Design the fast shaft of a hoist. It takes 5 N m (11 at pull-out) from the motor, at 1,725 rpm, through a hollow chain wheel to the first gear; a brake of 14 N m sits on its other end.

Zero is the brake-side face of its ball bearing 6202 (15 x 35 x 11), which must also hold it endwise. Toward the motor:
- gear of 132 teeth, module 1, shift -0.4, axis 72 mm away: 24.5 to 36.5
- chain wheel's bore of 17: 51 to 170
- needle bearing HK1512, straight on the shaft: 51.6 to 63.6
- lip seal 15 x 24 x 7: 163 to 170
- rotor's splined socket, module 0.8, 16 teeth: 201 to 219

Toward the brake:
- the same size of seal: 3 to 10
- brake hub, 12.02 bore, 4 mm keyway: 12 to 38, held by a circlip

Both seals are pushed on over the shaft's ends. The gears run in grease.

Nothing on this shaft needs more than 15 mm, so it starts as 16 mm bright bar, 259 long. The needles and seal lips run straight on it, which calls for a hard ground surface: 16MnCr5, case hardened.

The gear and the 72 mm centres give a 12-tooth pinion with a +0.4 shift, cut into the shaft. Its root circle is 10.3. The necks beside it are 10, so that the hob runs out freely; the brake's 14 N m twists them with 16 x 14,000 / (π x 10³) = 71 MPa. The tooth force bends them more. At pull-out it is 11,000 / 6 / cos 20° = 1,951 N, of which the needles take 1,951 x 25 / 52.1 = 936 N, 20.1 mm from the teeth's end. That is 18.8 N m on the neck there, or 32 x 18,800 / (π x 10³) = 191 MPa. With the motor's twist of 56 MPa it makes √(191² + 3 x 56²) = 214 MPa, well under the 600 or so at which the core of 16MnCr5 yields. But the bending reverses with every turn, so the steel must also endure it in long running. At 5 N m it is 191 x 5 / 11 = 87 MPa, and the necks' 1 mm fillets raise it about 1.7 times, to 148 MPa; the steel endures some 400.

Circlip grooves on both sides of the 15.01 journal fix the bearing endwise. The seal tracks begin with 20 degree cones from 13 mm, which open the lips without cutting them. But the motor-side lip, about 14 at rest, must first pass the spline, whose tips are 14.4 across and would cut it. So the spline goes in under a smooth sleeve with a tapered nose and a wall of 0.2: at 14.8 it also passes the needles, and it is drawn off at the motor's end.

A spline 15 long drives the rotor, behind a neck of 10.5. The brake hub sits on 12 mm, with a keyseat 20 long and a circlip groove.

The model, in CadQuery:

```python
"""Drive shaft. Z runs toward the motor; the brief's zero, the ball bearing's brake-side face, lies at Z = -135."""

import math
import cadquery as cq

NECK_R = 1
KEY_CORNER = 0.5
SEAL = (15, 24, 7)
SHIFT, BACKLASH, ROOT_R = 0.4, 0.06, 0.3  # in modules
DRIVE_PINION = (1, 12, SHIFT)
BEARINGS = {6007: (35, 62, 14), 6202: (15, 35, 11)}
TIGHT = 0.012
WHEEL_SHOULDER = 21
DRIVE_BEARING_X = -135
CLUTCH_FLANGE = -113
LINING_T = 2.5
CLUTCH_GEAR_T = 12
CLUTCH_GEAR_X = CLUTCH_FLANGE + LINING_T
MOTOR_SPLINE = (0.8, 16, 0)
MOTOR_SPLINE_X = (67, 82)
BRAKE_X = -139
BRAKE_PLATE_T = 8
DISC_X = BRAKE_X - BRAKE_PLATE_T
HUB_LENGTH = 26


def polar(r, angle):
    return r * math.cos(math.radians(angle)), r * math.sin(math.radians(angle))


def turned(points):
    """Revolves a profile of (radius, z) about Z."""
    return cq.Workplane("XZ").polyline(points).close().revolve(360, (0, 0), (0, 1))


def shaft(start, steps, lead=0.5):
    """A stepped round from start upward with both ends chamfered. A step is (diameter, up to)."""
    points, z = [(0, start)], start
    for d, end in steps:
        points += [(d / 2, z), (d / 2, end)]
        z = end
    return turned([*points, (0, z)]).faces("<Z or >Z").edges().chamfer(lead)


def tip_diameter(module, count, shift):
    return module * (count + 2 + 2 * shift)


def tooth_gaps(module, count, shift, start, end, backlash=BACKLASH):
    """The gaps between involute teeth of 20 degrees; the first tooth stands on +X."""
    pitch, pressure = module * count / 2, math.radians(20)
    base, root, top = pitch * math.cos(pressure), pitch - module * (1.25 - shift), pitch + module * (1.2 + shift)
    half = (math.pi / 2 - 2 * shift * math.tan(pressure) + backlash) / count - math.tan(pressure) + pressure
    radii = [base + (top - base) * f for f in (0, 0.1, 0.3, 0.6, 1)]
    flank = [(r, math.degrees(half + math.tan(math.acos(base / r)) - math.acos(base / r))) for r in radii]
    lower, upper = [[polar(r, side * angle) for r, angle in flank] for side in (-1, 1)]
    foot = flank[0][1]
    gap = (
        cq.Workplane("XY", origin=(0, 0, start))
        .moveTo(*polar(root, -foot))
        .lineTo(*lower[0])
        .spline(lower[1:], includeCurrent=True)
        .threePointArc((top, 0), upper[-1])
        .spline(upper[-2::-1], includeCurrent=True)
        .lineTo(*polar(root, foot))
        .threePointArc((root, 0), polar(root, -foot))
        .close()
        .extrude(end - start)
        .edges("|Z").edges("<X")
        .fillet(ROOT_R * module)
    )
    return (
        cq.Workplane("XY")
        .polarArray(0, 180 / count, 360, count)
        .eachpoint(lambda loc: gap.val().moved(loc))
    )


WHEEL_END = WHEEL_SHOULDER + BEARINGS[6007][2]
HUB_END, HUB_BORE, DRIVE_BAR = DISC_X - HUB_LENGTH, 12, 16
KEY_WIDTH, KEY_LENGTH, KEY_MIDDLE, KEY_FLOOR = 4, 20, DISC_X - HUB_LENGTH / 2, HUB_BORE / 2 - 2.5
TRACK_ENDS, CONE_D, CONE_ANGLE = (DISC_X, WHEEL_END + 5), 13, 20  # the seals' lead-in, DIN 3760
DRIVE_TEETH = (CLUTCH_GEAR_X - 1, CLUTCH_GEAR_X + CLUTCH_GEAR_T + 1)
NECK_D, SPLINE_NECK_D = 10, 10.5

# Seat of the brake's hub, a seal's track, a journal between circlips (DIN 471), the pinion between necks for the hob,
# the track of the needle bearing and the other seal, and the rotor's spline.
back, front = DRIVE_BEARING_X, DRIVE_BEARING_X + BEARINGS[6202][2]
drive_steps = [
    (HUB_BORE, HUB_END - 1.1),
    (11.5, HUB_END),
    (HUB_BORE, TRACK_ENDS[0] - 1.1),
    (11.5, TRACK_ENDS[0]),
    (SEAL[0], back - 1.1),
    (14.3, back),
    (15 + TIGHT, front),
    (14.3, front + 1.1),
    (14.8, front + 3),
    (NECK_D, DRIVE_TEETH[0]),
    (tip_diameter(*DRIVE_PINION), DRIVE_TEETH[1]),
    (NECK_D, DRIVE_TEETH[1] + 12),
    (SEAL[0], TRACK_ENDS[1]),
    (SPLINE_NECK_D, MOTOR_SPLINE_X[0]),
    (tip_diameter(*MOTOR_SPLINE), MOTOR_SPLINE_X[1]),
]

# the necks are the thinnest steps; their feet are rounded
part = (
    shaft(HUB_END - 4, drive_steps)
    .edges("%CIRCLE")
    .filter(lambda e: e.radius() < SPLINE_NECK_D / 2 + 0.05)
    .fillet(NECK_R)
)

# the cones over which the lips slide onto their tracks
cone_length = (DRIVE_BAR - CONE_D) / 2 / math.tan(math.radians(CONE_ANGLE))
for end, way in zip(TRACK_ENDS, (1, -1)):
    part = part.cut(turned([(CONE_D / 2, end), (DRIVE_BAR / 2, end + way * cone_length), (DRIVE_BAR / 2, end)]))

part = part.cut(tooth_gaps(*DRIVE_PINION, DRIVE_TEETH[0] - NECK_R, DRIVE_TEETH[1] + NECK_R))
part = part.cut(tooth_gaps(*MOTOR_SPLINE, MOTOR_SPLINE_X[0] - NECK_R, MOTOR_SPLINE_X[1]))

keyseat = (
    cq.Workplane("ZX", origin=(0, KEY_FLOOR, KEY_MIDDLE))
    .slot2D(KEY_LENGTH, KEY_WIDTH)
    .extrude(KEY_WIDTH)
    .faces("<Y").edges()
    .fillet(KEY_CORNER)
)

result = part.cut(keyseat)
```
